A mechanical horse rocks sideways on a 25 mm shaft that runs along its body, and one piece must both hang the body on that shaft and take the push that tilts it. Take the shaft's axis as datum. The body's spine, a tube 60 mm wide, has its underside 58.5 mm above. A push rod with an M8 eye acts sideways, 290 mm below. The shaft must be locked to the piece. With a rider mounting by one stirrup the rod holds 1.28 kN; in use it reverses with the strides. Forty a year are built.

Hanger and lever can be one plate, so the tilting moment never has to pass through a joint at the shaft. I cut it from 15 mm S235: 50 mm wide from the spine's underside to the shaft, then tapering to a 13 mm radius round the M8 hole, 290 mm down. The taper follows the moment, which falls to nothing at the rod.

The shaft's 25 mm bore is the weak section, where the moment is 1,280 x 0.29 = 371 N m. An M6 set screw comes in from one edge to lock the shaft, and its hole takes 6 of the 15 mm on that side. With both holes deducted the stress is about 107 MPa, under half of yield.

The plate is welded to the spine and the bore finished afterwards, in line with the other hangers, because welding would pull it out of line. The bore has a 0.5 mm lead-in.

The model, in FreeCAD:

```python
"""Lean lever, drawn lying flat: the shaft's axis is z, and y points up to the spine."""

import math
import FreeCAD as App
import Part
from FreeCAD import Vector

FORE = Vector(1, 0, 0)
LEAD_IN = 0.5
TOP_AXLE_Z = 1250
SMALL_BLOCK = dict(bore=25, high=36.5, foot=(140, 38, 15), bolts=105, slot=(18, 13), top=71, body=24, ring=(33.7, 34.1, 14.3))  # UCP205
CARRIER_TUBE = 40
LEAN_PAD = 15
LEAN_Z = TOP_AXLE_Z + CARRIER_TUBE / 2 + LEAN_PAD + SMALL_BLOCK["high"]
LEAN_SHAFT = 25
HANGER_THICK = 15
HANGER_WIDE = 50
LEAN_LEVER = 290
SPINE = 60
SPINE_Z = 1410


def rim(y, radius, angle):
    """The point at an angle on a disc's rim, the disc's centre being at (0, y)."""
    return Vector(radius * math.cos(angle), y + radius * math.sin(angle), 0)


def bore(part, d, top, *points):
    """Bores through a plate, each with a lead-in at its top face."""
    for x, y in points:
        part = part.cut(Part.makeCylinder(d / 2, top + 2, Vector(x, y, -1)))
        part = part.cut(Part.makeCone(d / 2, d / 2 + LEAD_IN, LEAD_IN, Vector(x, y, top - LEAD_IN)))
    return part


lever = LEAN_LEVER
wide = HANGER_WIDE / 2
tip = 13
high = SPINE_Z - SPINE / 2 - LEAN_Z
taper = math.asin((wide - tip) / lever)

right = Vector(wide, 0, 0)
top_right = Vector(wide, high, 0)
top_left = Vector(-wide, high, 0)
left = Vector(-wide, 0, 0)
left_start = rim(0, wide, math.pi + taper)
left_end = rim(-lever, tip, math.pi + taper)
right_end = rim(-lever, tip, -taper)
right_start = rim(0, wide, -taper)

outline = Part.Wire([
    Part.LineSegment(right, top_right).toShape(),
    Part.LineSegment(top_right, top_left).toShape(),
    Part.LineSegment(top_left, left).toShape(),
    Part.Arc(left, rim(0, wide, math.pi + taper / 2), left_start).toShape(),
    Part.LineSegment(left_start, left_end).toShape(),
    Part.Arc(left_end, Vector(0, -lever - tip, 0), right_end).toShape(),
    Part.LineSegment(right_end, right_start).toShape(),
    Part.Arc(right_start, rim(0, wide, -taper / 2), right).toShape(),
])

plate = Part.Face(outline).extrude(Vector(0, 0, HANGER_THICK))
plate = plate.cut(Part.makeCylinder(8 / 2, HANGER_THICK + 2, Vector(0, -lever, -1)))
plate = bore(plate, LEAN_SHAFT, HANGER_THICK, (0, 0))
plate = plate.cut(Part.makeCylinder(6 / 2, HANGER_WIDE / 2 + 1, Vector(0, 0, HANGER_THICK / 2), FORE))

result = plate
Part.show(result)
```
